Background: a sweeping roller works between two upright steel plates whose lower edges are 10 mm above the floor. Dust escapes sideways through that gap.

Requirements, with x forward from the drive axle and z up from the floor:

- Close most of the gap along each plate's outer face. The lower edge runs from x −86 to 84.
- The plate has M3 threads at x −55, 20 and 66, all at z 15.
- A metal strip 10 mm high, centred on those threads, clamps the part from outside.
- A boss on the plate comes down to z 30.
- The arm that carries the roller moves up and down 1.5 mm outside the plate. At its lowest setting, for worn tufts, its end comes down to z 20.4, near x 46.
- The part must not drag on a flat floor, and must give way to an 8 mm sill.
- Oily dust occurs. 600 a year.

Something that closes a gap yet folds over a sill has to be soft, and oily dust points to nitrile rubber. A flat strip 3 mm thick is cut from sheet on a steel-rule die, holes included.

It is 152 mm long and 19 mm high. It runs from x −72 to 80, so 14 mm of the gap stays open behind it and 4 mm in front. The lower edge hangs at z 1, so it closes nine of the ten millimetres without rubbing on a flat floor. The clamping strip ends at z 10, which leaves 9 mm of free rubber to bend at a sill. The top edge, at z 20, lies level with the strip's and stays 10 mm below the boss. The roller's arm comes closer: at its lowest setting it stands only 0.4 mm above both, and the play in the holes can take 0.2 mm of that. So skirt and strip are pushed down before the screws are tightened, and neither may be made higher.

Three 3.4 mm holes match the plate's threads. Their spacing is uneven, as on the plate. The same piece serves both sides, because both plates have their threads at the same x.

CAD program (CadQuery, mm):

```python
"""Skirt, drawn flat. x runs forward from a point 4 mm ahead of the drive axle, y runs up from the row of holes,
which lies 15 mm above the floor, and z is the thickness."""

import cadquery as cq

RUBBER_T = 3
CLEAR = {3: 3.4, 4: 4.5, 5: 5.5, 6: 6.6, 8: 8.4}  # clearance holes
SKIRT_SCREWS_X, SKIRT_SCREW_Z, STRIP_W = (-55, 20, 66), 15, 10
SKIRT_X, SKIRT_L = 4, 152
length = SKIRT_L
above = STRIP_W / 2
below = SKIRT_SCREW_Z - 1
t = RUBBER_T
holes = [x - SKIRT_X for x in SKIRT_SCREWS_X]

result = (
    cq.Workplane("XY")
    .center(0, (above - below) / 2)
    .rect(length, above + below)
    .extrude(t)
    .edges("|Z")
    .fillet(2)
    .cut(
        cq.Workplane("XY")
        .pushPoints([(x, 0) for x in holes])
        .circle(CLEAR[3] / 2)
        .extrude(t)
    )
)
```
